A steel D-ring must be fixed behind each thigh cuff of a back-support suit, where an elastic strap clips on and pulls upward and back.

1. The ring is of 3 mm wire and takes 25 mm webbing. Its bar sits 614 mm above the floor, 19 mm behind the seam below.
2. The seam lies between the cuff's strap, whose lower edge is at 577 mm, and a webbing link behind the knee, whose top edge is at 592 mm.
3. The pull is up to 180 N, and changes direction as the hip bends.
4. The ring must swing freely, and must not press into the leg.
5. Dirt, rain and sweat.

Each suit has two; we build 200 suits a year.

The ring has to follow a pull that changes direction, so it hangs on webbing and not on a rigid plate. The tab is 25 mm wide, to fill the ring's bar, and 1.5 mm thick: 180 N is 5 N/mm².

Its lower part lies flat between cuff strap and knee link, from 560 to about 593 mm. That gives about 32 mm under the link and 16 mm on the strap, so one seam through all three layers ties the ring to both. The pull then reaches the link directly, and does not peel the cuff.

Above the seam the tab turns rearward, which carries the ring clear of the leg. It goes round the bar and is sewn back on itself. About 87 mm of webbing is used, laser cut so that the ends are sealed.

CAD program (build123d, mm):

```python
"""Ring tab. x is forward, and z up from the floor; the seam lies at x = -66."""

import math
from collections import namedtuple
from build123d import *

RIGHT, LEFT = SIDES = (-1, 1)
WEB = 1.5
NARROW = 25
PLY = WEB + 0.1  # from one layer of a strap to the next
WIRE = 3
ON_WIRE = (WIRE + PLY) / 2
Cuff = namedtuple("Cuff", "x z dip length height front_r rear_r loop_at")
THIGH = Cuff(x=16, z=602, dip=0, length=160, height=68, front_r=70, rear_r=52, loop_at=66)
LINK_TOP = 592
TAB_LOW = 560
RING_AT = (-85, 614)


def sin(degrees):
    return math.sin(math.radians(degrees))


def cos(degrees):
    return math.cos(math.radians(degrees))


def tan(degrees):
    return math.tan(math.radians(degrees))


Step = namedtuple("Step", "place length angle radius skew")


class Band:
    """A strip of even thickness, run out in straights and folds from a plane: x along it, y across, z its face."""

    def __init__(self, start, width=NARROW, thick=WEB, edges=None):
        """edges, if the width varies: gives both edges' y at a point of the strip's middle."""
        self.start, self.end, self.steps = start, start.location, []
        self.width, self.thick, self.edges = width, thick, edges

    @property
    def length(self):
        return sum(step.length for step in self.steps)

    @staticmethod
    def hinge(step):
        return Axis((0, 0, math.copysign(step.radius, step.angle)), (sin(step.skew), -cos(step.skew), 0))

    def along(self, step, share):
        """The place part of the way through a step."""
        if not step.angle:
            return step.place * Pos(step.length * share, 0, 0)
        hinge = self.hinge(step)
        creep = hinge.direction * step.length * sin(step.skew) * share
        return step.place * Pos(hinge.position + creep) * Location((0, 0, 0), tuple(hinge.direction), step.angle * share) * Pos(-hinge.position)

    def at(self, distance):
        for step in self.steps:
            if distance <= step.length or step is self.steps[-1]:
                return self.along(step, distance / step.length)
            distance -= step.length

    def run(self, length):
        if self.steps and not self.steps[-1].angle:
            last = self.steps.pop()
            self.end, length = last.place, last.length + length
        self.steps.append(Step(self.end, length, 0, 0, 0))
        self.end = self.along(self.steps[-1], 1)
        return self

    def run_to(self, z):
        return self.run((z - self.end.position.Z) / Plane(self.end).x_dir.Z)

    def fold(self, angle, radius, skew=0):
        """Toward the face if the angle is positive; the radius is that of the strip's middle."""
        self.steps.append(Step(self.end, radius * math.radians(abs(angle)) / cos(skew), angle, radius, skew))
        self.end = self.along(self.steps[-1], 1)
        return self

    def onto(self, point, normal, radius):
        """Runs on to the plane through point, and folds to lie in it."""
        here, normal = Plane(self.end), Vector(normal)
        x, y, z = (normal.dot(way) for way in (here.x_dir, here.y_dir, here.z_dir))
        skew = round(math.degrees(math.atan(y / x)), 6)
        angle = math.degrees(math.atan2(-x / cos(skew), z))
        return self.run((Vector(point) - here.origin).dot(normal) / x - radius * tan(abs(angle) / 2) / cos(skew)).fold(angle, radius, skew)

    def eye(self, radius, lap=14, closing=20, ease=6):
        """Round a bar and back onto itself, where it is sewn; the radius has the fold's sign."""
        way, radius = math.copysign(1, radius), abs(radius)
        slope = (radius * (1 + cos(closing)) - ease * (1 - cos(closing)) - PLY) / sin(closing)
        return self.fold(way * (180 + closing), radius).run(slope).fold(-way * closing, ease).run(lap)

    def follow(self, steps, hand=1):
        for step in steps:
            self.fold(step.angle, step.radius, hand * step.skew) if step.angle else self.run(step.length)
        return self

    def turned(self):
        """The same strip, run out from its other end."""
        return Band(Plane(self.end * Rot(0, 0, 180)), self.width, self.thick, self.edges).follow(self.steps[::-1])

    def on(self, side):
        """As drawn on the left; mirrored on the right."""
        if side == LEFT:
            return self

        def flip(v):
            return Vector(v.X, -v.Y, v.Z)

        edges = self.edges and (lambda point: [-y for y in self.edges(flip(point))[::-1]])
        return Band(Plane(flip(self.start.origin), flip(self.start.x_dir), flip(self.start.z_dir)), self.width, self.thick, edges).follow(self.steps, -1)

    def path(self):
        """The line along its middle."""
        with BuildLine(mode=Mode.PRIVATE) as line:
            for step in self.steps:
                points = [self.along(step, share).position for share in (0, 0.5, 1)]
                ThreePointArc(points) if step.angle else Line(points[0], points[2])
        return line.wire()

    def span(self, place):
        return self.edges(place.position) if self.edges else (-self.width / 2, self.width / 2)

    def section(self, place, skew):
        (low, high), z = self.span(place), self.thick / 2
        return Face(Wire.make_polygon([(-y * tan(skew), y, h) for y, h in ((low, -z), (high, -z), (high, z), (low, z))])).moved(place)

    def solid(self):
        skews = [0, *(step.skew for step in self.steps), 0]
        with BuildPart() as strip:
            for step, before, after in zip(self.steps, skews, skews[2:]):
                count = max(math.ceil(step.length / 10), math.ceil(abs(step.angle) / 15), 3)
                spans = [self.span(self.along(step, k / (3 * count))) for k in range(3 * count + 1)]
                even = all(math.dist(span, spans[0]) < 1e-3 for span in spans)
                if not step.angle:
                    with BuildSketch(Plane(step.place)):
                        with BuildLine():
                            for edge in zip(*spans):
                                start, end = -edge[0] * tan(before), step.length - edge[-1] * tan(after)
                                points = [(start + (end - start) * k / (3 * count), y) for k, y in enumerate(edge)]
                                Line(points[0], points[-1]) if even else Spline(points)
                            for x, span, skew in ((0, spans[0], before), (step.length, spans[-1], after)):
                                Line([(x - y * tan(skew), y) for y in span])
                        make_face()
                    extrude(amount=self.thick / 2, both=True)
                elif even and not step.skew:
                    hinge = self.hinge(step).located(step.place)
                    revolve(self.section(step.place, 0), hinge if step.angle > 0 else -hinge, abs(step.angle))
                else:
                    loft([self.section(self.along(step, k / count), step.skew) for k in range(count + 1)])
        return strip.part


def around(plane, rollers, width=NARROW, thick=WEB):
    """A band drawn taut from roller to roller (x, y, radius) of a plane. It turns left round a positive radius; a point has none."""
    rollers, band, heading = [(*roller, 0)[:3] for roller in rollers], None, 0
    for (x0, y0, r0), (x1, y1, r1) in zip(rollers, rollers[1:]):
        apart = math.hypot(x1 - x0, y1 - y0)
        onward = math.degrees(math.atan2(y1 - y0, x1 - x0) - math.asin((r1 - r0) / apart))
        if band:
            way = math.copysign(1, r0)
            band.fold(way * (way * (onward - heading) % 360), abs(r0))
        else:
            start = plane.location * Pos(x0, y0) * Rot(0, 0, onward) * Pos(0, -r0) * Rot(-90, 0, 0)
            band = Band(Plane(start), width, thick)
        band.run(math.sqrt(apart**2 - (r1 - r0) ** 2))
        heading = onward
    return band


KNEE_X = THIGH.x - THIGH.length / 2 - 2.5 * WEB


def ring_tab():
    """Sewn between the thigh strap and the knee link."""
    bend = 6
    return around(Plane.XZ, [(KNEE_X + WEB, TAB_LOW), (KNEE_X + WEB - bend, LINK_TOP + 1, bend), (*RING_AT, ON_WIRE)]).eye(ON_WIRE, 8)


result = ring_tab().solid()
```
